A rover's wheel has two discs, and this part carries the outer one on the end of the axle; another hub takes the drive torque and the side forces. Measured outward from the disc's outer face, the axle's plain 10 mm end runs from -4 to 22 mm. The disc is 3 mm thick, with a 22.2 mm bore and four 4.5 mm holes on a 40 mm circle, and M4 × 8 screws with 0.8 mm washers come through it from inside. A kerb drop puts about 350 N of radial load on the part. It must hold without play, yet come off with a hex key when the tread is changed, on dusty sites. Eight are made a year.

Since no torque has to pass, a clamp on the plain axle end is enough, and it takes up the play that a sliding fit would leave. The hub is turned in 6061. A 22 mm pilot centres the disc, and a 50 mm flange, 5 mm thick, gives the four M4 screws 4.2 mm of thread.

The 30 mm boss covers the axle's end up to its tip. A 1 mm slit splits it along the axis, starting 1 mm above the flange. A second slit across frees one jaw, except for a narrow strip beside the first slit that acts as its hinge. So the jaw can close while the flange stays flat and round.

Two M4 × 16 screws stand 9 mm to either side of the axis, which leaves 1.7 mm between their holes and the bore. Their heads sink into the fixed jaw, and the threads are in the moving one.

The part in CadQuery (millimetres):

```python
"""Clamp hub."""

import cadquery as cq

CLEAR = {3: 3.4, 4: 4.5, 5: 5.5, 10: 10.5}
LEAD_IN = 0.4
DISC_T = 3
HUB_D, HUB_T, HUB_BOSS, HUB_H, HUB_CIRCLE, HUB_PILOT = 50, 5, 30, 22, 40, 22
HUB_SLIT, HUB_SLIT_FOOT, HUB_CLAMP_X, HUB_CLAMP_Z, HUB_CLAMP_SEAT, HUB_CLAMP_BORE, HUB_HINGE = 1, 1, 9, 16, 5, 7.5, 3
AXLE_TIP_D = 10

HUB_CLAMPS = cq.Workplane("XZ", origin=(0, HUB_CLAMP_SEAT, HUB_CLAMP_Z)).pushPoints(
    [(-HUB_CLAMP_X, 0), (HUB_CLAMP_X, 0)]
)

hub = (
    cq.Workplane("XY")
    .circle(HUB_D / 2)
    .extrude(HUB_T)
    .edges("%CIRCLE")
    .chamfer(LEAD_IN)
    .union(cq.Workplane("XY").circle(HUB_BOSS / 2).extrude(HUB_H))
    .union(cq.Workplane("XY").circle(HUB_PILOT / 2).extrude(-DISC_T))
    .faces(">Z")
    .workplane(origin=(0, 0, HUB_H))
    .hole(AXLE_TIP_D)
    .faces("<Z or >Z")
    .edges()
    .chamfer(LEAD_IN)
)
hub = (
    hub.copyWorkplane(cq.Workplane("XY", origin=(0, 0, HUB_T)))
    .polarArray(HUB_CIRCLE / 2, 0, 360, 4)
    .hole(4)
)
hub = hub.cut(
    cq.Workplane("XY", origin=(0, 0, HUB_T + HUB_SLIT_FOOT))
    .box(HUB_D, HUB_SLIT, HUB_H, centered=(True, True, False))
)
hub = hub.cut(
    cq.Workplane("XY", origin=(0, -HUB_HINGE - HUB_D, HUB_T + HUB_SLIT_FOOT))
    .box(HUB_D, HUB_D, HUB_SLIT, centered=(True, False, False))
)
hub = hub.cut(HUB_CLAMPS.circle(HUB_CLAMP_BORE / 2).extrude(-HUB_BOSS / 2))
hub = hub.cut(HUB_CLAMPS.circle(CLEAR[4] / 2).extrude(HUB_CLAMP_SEAT))
hub = hub.cut(HUB_CLAMPS.circle(4 / 2).extrude(HUB_BOSS))

result = hub
```
